The base of a weekly pill organizer keeps seven polypropylene day boxes side by side on a table. Datum: middle of the face they stand on; x right, y back, z up, in mm.

- Box centres: x = 0, ±29, ±58, ±87.
- Each box is 24.0 × 122.8 at its foot (edges R1.4) and widens 1° a side to 25 × 123.8 at z = 28.9. Its lids reach z = 31.6.
- Both long walls have notches at y = ±30.5, 4.5 long. They are deepest at z = 15, 11.4 from the box's middle, and slope out to the wall's face at z = 12.5.
- A filled box (65 g) stays in when the set is turned over. A straight pull of 5 N at most frees it.
- At least 7 mm of each box stands clear, to grip.
- Room: 230 × 160.
- Indoor use; 200,000 a year, at low cost.

High-impact polystyrene, injection moulded, suits a wide, flat piece: it shrinks only about 0.5%. Walls and floor are an even 2 mm with 1° of draft. The rim stands 23.5 mm above the floor's top face, which leaves 8.1 mm of each box to grip.

Twelve split ribs hold the boxes. Each leaf is 10 mm long and 1.2 thick at its root, with a nose that rests unstrained in a notch, so it can't creep loose. The nose's ramp matches the notch's slope, 0.8 mm over 2.5. At an estimated 2.25 N/mm a leaf, four noses let go at about 4.5 N, 0.5 N inside the limit; this still needs a test. Leaves 12 mm long would let go only at about 5.4 N, 0.4 N over the limit. End boxes have two noses and lean on pads that stand 0.5 mm proud of the end walls; they need about 3.2 N.

A small floor window under each nose lets the mould form its underside. A 7 mm rear ledge, with a fillet under it, stiffens the back wall.

The part in FreeCAD (millimetres):

```python
"""Tray. Its underside is at z = 0, 2 mm below the brief's datum."""

import FreeCAD as App
import Part
from FreeCAD import Vector
from math import atan2, cos, degrees, radians, sin, sqrt, tan

DAYS = ("Sun", "Mon", "Tue", "Wed", "Thu", "Fri", "Sat")  # left to right
DOSES = ("bed", "eve", "noon", "morn")  # front to back
DAY_PITCH, DOSE_PITCH = 29, 30.5
DAY_X = [(i - (len(DAYS) - 1) / 2) * DAY_PITCH for i in range(len(DAYS))]
DRAFT = 1
SLOPE = tan(radians(DRAFT))
BOX_W = 25
BOX_H = 28.9
BOX_WALL, DIVIDER = 1.5, 1.2
BOX_L = len(DOSES) * DOSE_PITCH - DIVIDER + 2 * BOX_WALL
TRAY_H, TRAY_WALL, TRAY_R = 25.5, 2, 3
TRAY_FOOT_R, RIM_R, LEDGE = 1, 0.6, 7
FRONT_RIB_R, FRONT_RIB_H, FRONT_BLEND_R = 2.5, 1.2, 0.5
ROOT_R, LEDGE_R = 0.5, 1.5
END_PLAY = 0.3  # at each end of a box
PAD = 0.5  # holds the outer boxes off the end walls
BOX_FLARE = 2 * SLOPE * (TRAY_WALL + BOX_H - TRAY_H)  # what a box widens above the tray
TRAY_L = (len(DAYS) - 1) * DAY_PITCH + BOX_W - BOX_FLARE + 2 * (PAD + TRAY_WALL)
TRAY_W = BOX_L - BOX_FLARE + 2 * (END_PLAY + TRAY_WALL)
RIB_L, RIB_W, RIB_H, RIB_DRAFT = 10, 4.2, 17, 0.5
LEAF_T, LEAF_TOP_R = 1.2, 0.4
NOSE, NOSE_L, NOSE_Z, RAMP = 0.8, 3, 15, 2.5
WINDOW_W, SHUT_OFF = 2.5, 3  # the mould reaches under each nose through the floor
RIB_X = [x + DAY_PITCH / 2 for x in DAY_X[:-1]]
RIB_Y = (-DOSE_PITCH, DOSE_PITCH)
PAD_X = DAY_X[-1] + BOX_W / 2 - SLOPE * BOX_H
RAMP_Z = NOSE_Z - RAMP
RAMP_X = (DAY_PITCH - BOX_W) / 2 + SLOPE * (BOX_H - RAMP_Z)  # from the middle of a rib to the box, at the foot of the ramp
DIMPLE_D, DIMPLE = 4.5, 0.8


def outline(arcs, z):
    """A closed wire at a height, through arcs given as (x, y, radius, start angle, end angle)"""
    arcs = [
        [Vector(x + r * cos(radians(a)), y + r * sin(radians(a)), z) for a in (start, (start + end) / 2, end)]
        for x, y, r, start, end in arcs
    ]
    edges = []
    last = arcs[-1][2]
    for points in arcs:
        if last.distanceToPoint(points[0]) > 1e-6:
            edges.append(Part.makeLine(last, points[0]))
        edges.append(Part.Arc(*points).toShape())
        last = points[2]
    return Part.Wire(edges)


def corners(length, width, radius, inset):
    """The corner arcs of a rounded rectangle after an inset, from the front left one round"""
    x, y, r = length / 2 - radius, width / 2 - radius, radius - inset
    return [(-x, -y, r, 180, 270), (x, -y, r, 270, 360), (x, y, r, 0, 90), (-x, y, r, 90, 180)]


def body_outline(z):
    """The body's outline at a height, with a rounded rib on the front wall at each bay"""
    inset = SLOPE * (TRAY_H - z)
    # Centre of a blend, seen from the centre of its rib
    reach = FRONT_RIB_R + FRONT_BLEND_R
    blend_y = reach - FRONT_RIB_H
    blend_x = sqrt(reach**2 - blend_y**2)
    # Where rib and blend meet
    meet = degrees(atan2(blend_y, blend_x))

    rib_y = -TRAY_W / 2 + FRONT_RIB_R - FRONT_RIB_H
    rib_r, blend_r = FRONT_RIB_R - inset, FRONT_BLEND_R + inset
    ribs = []
    for day_x in DAY_X:
        ribs += [
            (day_x - blend_x, rib_y - blend_y, blend_r, 90, meet),
            (day_x, rib_y, rib_r, 180 + meet, 360 - meet),
            (day_x + blend_x, rib_y - blend_y, blend_r, 180 - meet, 90),
        ]
    front_left, *others = corners(TRAY_L, TRAY_W, TRAY_R, inset)
    return outline([front_left] + ribs + others, z)


def rounded_block(length, width, radius, depth):
    """A rounded block from the rim down, narrowing by the draft"""
    top = outline(corners(length, width, radius, 0), TRAY_H)
    foot = outline(corners(length, width, radius, SLOPE * depth), TRAY_H - depth)
    return Part.makeLoft([top, foot], True, True)


def nose_length(z):
    """A nose and its window narrow upward, so that the mould's halves shut on a slope."""
    return NOSE_L + 2 * tan(radians(SHUT_OFF)) * (NOSE_Z - z)


def nose_pair(profile):
    """A profile of (x, z) points made as long as a nose, on both sides of a rib"""
    points = [Vector(x, -RIB_L / 2, z) for x, z in profile]
    bar = Part.Face(Part.makePolygon(points + points[:1])).extrude(Vector(0, RIB_L, 0))
    # The top of a nose ends inside its leaf
    foot, top = -TRAY_WALL, RIB_H - LEAF_TOP_R
    points = [
        Vector(0, -nose_length(foot) / 2, foot),
        Vector(0, nose_length(foot) / 2, foot),
        Vector(0, nose_length(top) / 2, top),
        Vector(0, -nose_length(top) / 2, top),
    ]
    flanks = Part.Face(Part.makePolygon(points + points[:1])).extrude(Vector(RIB_L, 0, 0))
    part = bar.common(flanks)
    return [part, part.rotated(Vector(0, 0, 0), Vector(0, 0, 1), 180)]


def rib_noses():
    """The two noses of a split rib, each with a ramp below and a lead-in on top"""
    middle = (RIB_W - LEAF_T) / 2
    return nose_pair(
        [(middle, 0), (RIB_W / 2, 0), (RAMP_X, RAMP_Z), (RAMP_X + NOSE, NOSE_Z), (middle, RIB_H)]
    )


def nose_windows():
    """The room under each nose of a rib, down through the floor"""
    lean = (RAMP_X - RIB_W / 2) / RAMP_Z
    foot_x = RIB_W / 2 - lean * TRAY_WALL
    top_x = RIB_W / 2 + lean * NOSE_Z
    return nose_pair(
        [(foot_x, -TRAY_WALL), (foot_x + WINDOW_W, -TRAY_WALL), (top_x + 1.5 * NOSE, NOSE_Z), (top_x, NOSE_Z)]
    )


def at_ribs(parts):
    """A copy of the parts on the floor at each rib"""
    return [part.translated(Vector(x, y, TRAY_WALL)) for x in RIB_X for y in RIB_Y for part in parts]


def top_face(shape):
    """The highest face of a shape"""
    return max(shape.Faces, key=lambda face: face.CenterOfMass.z)


# Body, with a rounded rib on the front wall at each bay
tray = Part.makeLoft([body_outline(TRAY_H), body_outline(0)], True, True)
underside = min(tray.Faces, key=lambda face: face.CenterOfMass.z)
tray = tray.makeFillet(TRAY_FOOT_R, underside.Edges)

# Rear ledge, with a fillet under it
ledge = rounded_block(TRAY_L, TRAY_W + LEDGE, TRAY_R, TRAY_WALL).translated(Vector(0, LEDGE / 2, 0))
rear_half = Part.makeBox(2 * TRAY_L, TRAY_W, 2 * TRAY_H, Vector(-TRAY_L, 0, 0))
ledge = ledge.common(rear_half)
ledge_x = TRAY_L / 2 - TRAY_R
ledge_y = TRAY_W / 2 - SLOPE * TRAY_H / 2 + LEDGE_R
ledge_z = TRAY_H - TRAY_WALL - LEDGE_R
start = Vector(-ledge_x, ledge_y - LEDGE_R, ledge_z)
corner = Vector(-ledge_x, ledge_y - LEDGE_R, ledge_z + LEDGE_R)
end = Vector(-ledge_x, ledge_y, ledge_z + LEDGE_R)
middle = Vector(-ledge_x, ledge_y - LEDGE_R * sqrt(0.5), ledge_z + LEDGE_R * sqrt(0.5))
ledge_profile = Part.Wire(
    [Part.makeLine(start, corner), Part.makeLine(corner, end), Part.Arc(end, middle, start).toShape()]
)
ledge_fillet = Part.Face(ledge_profile).extrude(Vector(2 * ledge_x, 0, 0))
tray = tray.fuse([ledge, ledge_fillet]).removeSplitter()

# Well and rounded rim
well = rounded_block(TRAY_L - 2 * TRAY_WALL, TRAY_W - 2 * TRAY_WALL, TRAY_R - TRAY_WALL, TRAY_H - TRAY_WALL)
tray = tray.cut(well)
tray = tray.makeFillet(RIM_R, top_face(tray).Edges)

# Split floor ribs, their noses and the windows under them
leaf_y = (RIB_L - LEAF_T) / 2
leaf_outlines = [
    outline([(0, -leaf_y, r, 180, 360), (0, leaf_y, r, 0, 180)], z)
    for r, z in ((LEAF_T / 2, 0), (LEAF_T / 2 - tan(radians(RIB_DRAFT)) * RIB_H, RIB_H))
]
leaf = Part.makeLoft(leaf_outlines, True, True)
leaf = leaf.makeFillet(LEAF_TOP_R, top_face(leaf).Edges)
leaves = [leaf.translated(Vector(side * (RIB_W - LEAF_T) / 2, 0, 0)) for side in (-1, 1)]
tray = tray.fuse(at_ribs(leaves))
floor_edges = [
    edge for face in tray.Faces if abs(face.CenterOfMass.z - TRAY_WALL) < 0.001 for edge in face.Edges
]
tray = tray.makeFillet(ROOT_R, floor_edges)
tray = tray.cut(at_ribs(nose_windows())).fuse(at_ribs(rib_noses()))

# Pads on the end walls, in line with the ribs
x, y, inset = LEAF_T / 2, RIB_L / 2, SLOPE * RIB_H
pad = Part.makeWedge(-x, 0, -y, -y + inset, -x + inset, x, RIB_H, y, y - inset, x - inset)
pad = pad.rotated(Vector(0, 0, 0), Vector(1, 0, 0), 90)
pads = [
    pad.translated(Vector(side * (PAD_X + LEAF_T / 2), rib_y, TRAY_WALL)) for side in (-1, 1) for rib_y in RIB_Y
]
dimple = Part.makeCone(DIMPLE_D / 2, DIMPLE_D / 2 - DIMPLE, DIMPLE)

result = tray.fuse(pads).cut(dimple).removeSplitter()
Part.show(result)
```
